A sliding press needs a fixed stop at each end of its travel. The stop stands on a deck plate and carries a bought rubber buffer, 20 mm in diameter, with an M6 stud 12 mm long. The press strikes the buffer end-on.

Take as datum the foot of the face that carries the buffer, on its centre line. The buffer's axis is 42 mm up. The deck is 15 mm thick and has two holes for M8 screws from below, 12 and 35 mm behind the face, on the centre line.

The room is 47 mm behind the face, 18 mm to either side and 60 mm in height. In the worst case the drive stalls against the buffer just after impact, with 3 kN in all. The number is 60 a year.

The load is a push of 3 kN at 42 mm height, or 126 N m, which tries to tip the block over its rear edge. Length along the push therefore matters most. I use 45 of the 47 mm available. The front screw then has a 33 mm lever and sees about 3.5 kN, which an M8 carries easily.

The block is milled from 6061-T6, 20 mm thick and 55 mm high. Bending at the foot is about 126 000 / 6750 = 19 MPa before the screw holes are taken off, so a stronger material would gain nothing. The foot is tapped M8, 18 mm deep, for 30 mm screws that reach 15 mm through the deck. The face is tapped M6, 14 mm deep, for the 12 mm stud.

A 26 mm slope removes the upper rear corner, which the path from buffer to foot does not need.

The model, in build123d:

```python
"""Buffer block. The buffer stands on its face at x = 0; y is up"""

from build123d import *

X = Vector(1, 0, 0)
Y = Vector(0, 1, 0)
LOW = (Align.CENTER, Align.CENTER, Align.MIN)
PITCH = {3: 0.5, 4: 0.7, 5: 0.8, 6: 1, 8: 1.25, 10: 1.5, 12: 1.75, 16: 2}
CORE = {3: 2.5, 4: 3.3, 5: 4.2, 6: 5, 8: 6.8, 10: 8.5, 12: 10.2, 16: 14}
BUFFER_Z = 42
BUFFER_BLOCK, BUFFER_SCREWS = (45, 55, 20), (12, 35)


def aim(point, way, across=None):
    """The place at a point whose z axis runs along way, and whose x axis runs along across."""
    return Location(Plane(point, x_dir=across, z_dir=way))


def sink(points, way, d, depth):
    with Locations(*[aim(p, way) for p in points]):
        Cylinder(d / 2, depth, align=LOW, mode=Mode.SUBTRACT)


def tap(points, way, size, depth, through=False):
    """Tapped holes; a blind one is drilled three pitches deeper."""
    sink(points, way, size, depth)
    if not through:
        sink(points, way, CORE[size], depth + 3 * PITCH[size])


length, height, thickness = BUFFER_BLOCK
with BuildPart() as stop:
    with BuildSketch():
        Rectangle(length, height, align=Align.MIN)
        chamfer(vertices().group_by(Axis.Y)[-1].sort_by(Axis.X)[-1], 26)
    extrude(amount=thickness / 2, both=True)
    tap([(x, 0, 0) for x in BUFFER_SCREWS], Y, 8, 18)
    tap([(0, BUFFER_Z, 0)], X, 6, 14)

result = stop.part
```
